Two pivots in a locking plier use this same part, so with 200,000 tools a year we need 400,000.

At each pivot a hardened jaw plate, 6.8 mm thick, turns between two hardened steel walls. The walls are 1.5 mm thick and stand 7 mm apart inside, so the stack is 10 mm over all. All holes are 5 mm and in line. The worst load is 6.6 kN across the pivot, shared by the two walls, when a strong user locks the tool on solid work.

The joint has to stay free to turn after assembly, and must never come apart in service; nobody will take it out for repair. Outside the walls keep within 2 mm of height, so that it does not catch on the work or the hand. The pivots get a drop of oil and live in damp vans.

A pivot that is never undone can be a headed pin. I cold head it from 23MnB4 wire with one domed head; the other end is spun over at assembly, down to a stop that leaves the joint free. The steel stays soft so that the second head forms without cracking.

The shank is 4.85 mm, which gives 0.15 mm of play in the holes. It is cut at two planes: 6,600 / (2 × 18.5) = 179 MPa in shear. Bearing on the thin walls is harder, 6,600 / (2 × 1.5 × 4.85) = 450 MPa, so at that load the soft shank may bed in slightly. That wants a look on the first samples.

Both heads are 6.8 mm across and 1.5 mm high, domed so that they do not catch. Set, the rivet measures 10 mm between its heads. It is nickel plated before it is set.

CAD program (FreeCAD, mm):

```python
"""Jaw rivet."""

import math

import FreeCAD as App
import Part
from FreeCAD import Vector

PIVOT, PIVOT_PLAY = 5, 0.15  # rivet shanks
HEAD_D, HEAD_H = 6.8, 1.5
SHEET = 1.5
CHANNEL = 7


def arc(x, z, radius, start, end):
    """Arc in the XZ plane about (x, z), angles in radians from +X."""
    points = [
        Vector(x + radius * math.cos(a), 0, z + radius * math.sin(a))
        for a in (start, (start + end) / 2, end)
    ]
    return Part.Arc(*points).toShape()


def rivet(grip):
    """As set, with a domed head at each end."""
    r, z = (PIVOT - PIVOT_PLAY) / 2, grip / 2
    rim_x, rim_z = HEAD_D / 2, z + 0.6 * HEAD_H
    crown_x, top = HEAD_D / 6, z + HEAD_H
    rim_r, crown_r = 0.9, 7

    # distances from the corners to the ends of their arcs
    slope = math.atan2(top - rim_z, rim_x - crown_x)
    rim = rim_r * math.tan((math.pi / 2 - slope) / 2)
    crown = crown_r * math.tan(slope / 2)
    dx, dz = math.cos(slope), math.sin(slope)

    shank = Part.makePolygon([
        Vector(0, 0, top),
        Vector(0, 0, 0),
        Vector(r, 0, 0),
        Vector(r, 0, z),
        Vector(rim_x, 0, z),
        Vector(rim_x, 0, rim_z - rim),
    ])
    rim_arc = arc(rim_x - rim_r, rim_z - rim, rim_r, 0, math.pi / 2 - slope)
    flank = Part.LineSegment(
        Vector(rim_x - rim * dx, 0, rim_z + rim * dz),
        Vector(crown_x + crown * dx, 0, top - crown * dz),
    ).toShape()
    crown_arc = arc(
        crown_x - crown, top - crown_r, crown_r, math.pi / 2 - slope, math.pi / 2
    )
    flat = Part.LineSegment(
        Vector(crown_x - crown, 0, top), Vector(0, 0, top)
    ).toShape()

    profile = Part.Wire(shank.Edges + [rim_arc, flank, crown_arc, flat])
    half = Part.Face(profile).revolve(Vector(0, 0, 0), Vector(0, 0, 1), 360)
    return half.fuse(half.mirror(Vector(0, 0, 0), Vector(0, 0, 1)))


grip = CHANNEL + 2 * SHEET

result = rivet(grip)
Part.show(result)
```
